- Fixes a thin plastic cover to the deck of a drone, at six places.
- Datum: the axis of a post below the deck, at the deck's top face.
- Post: M3 thread, 8 mm deep, under the 3 mm deck.
- Cover: its wall is 1.8 mm thick and leans inward by 5°. At deck level the wall's inner face is 7.2 mm outboard of the post's axis. An M3 screw, 5 mm long, comes in square to the wall, 6 mm above the deck.
- Headroom under the cover: 16 mm at the post.
- Load: the cover's weight and rotor wash. The cover comes off for repairs, so its thread is used often.
- 1,200 a year.

The load is small; what matters is a face that meets the leaning wall and a thread that survives repeated use. A short piece of 10 mm square 6061 bar gives both. One end is sawn square and the other at 5°, so the cover's screw pulls the wall flat instead of denting it. A bent sheet tab would need a nut or an insert for the thread.

The deck screw goes straight down through a 3.4 mm hole into the post. The cover's thread runs in square to the slanted face and breaks into that hole, which leaves about 5 mm of thread. The cover's screw uses 3.2 mm of it, so it stops short of the deck screw.

At 10 mm tall, plus a low screw head, the bracket stays under the cover's roof. Drilling and tapping are done in a jig, then the piece is tumbled and anodised.

The part in CadQuery (millimetres):

```python
"""Cover bracket."""

import math
import cadquery as cq

M3 = 3
M3_CLEAR = 3.4
BODY_POST_R = 122
COVER_SIDE = 131
COVER_T = 1.8
COVER_DRAFT = 5
COVER_SCREW_Z = 6
BRACKET_BAR, BRACKET_BACK = 10, -4.5

draft = math.radians(COVER_DRAFT)
BRACKET_HEEL = COVER_SIDE - COVER_T / math.cos(draft) - BODY_POST_R  # from the post's axis

lean = BRACKET_BAR * math.tan(draft)

# The leaning wall at a screw, its normal outward.
cover_wall = cq.Plane(
    origin=(COVER_SIDE - COVER_SCREW_Z * math.tan(draft) - BODY_POST_R, 0, COVER_SCREW_Z),
    xDir=(0, 1, 0),
    normal=(math.cos(draft), 0, math.sin(draft)),
)

post_hole = cq.Workplane("XY").circle(M3_CLEAR / 2).extrude(BRACKET_BAR)
screw_hole = (
    cq.Workplane(cover_wall)
    .workplane(offset=-COVER_T)
    .circle(M3 / 2)
    .extrude(-(BRACKET_HEEL - lean))
)

bracket = (
    cq.Workplane("XZ")
    .polyline([
        (BRACKET_BACK, 0),
        (BRACKET_HEEL, 0),
        (BRACKET_HEEL - lean, BRACKET_BAR),
        (BRACKET_BACK, BRACKET_BAR),
    ])
    .close()
    .extrude(BRACKET_BAR / 2, both=True)
    .cut(post_hole)
    .cut(screw_hole)
)

result = bracket
```
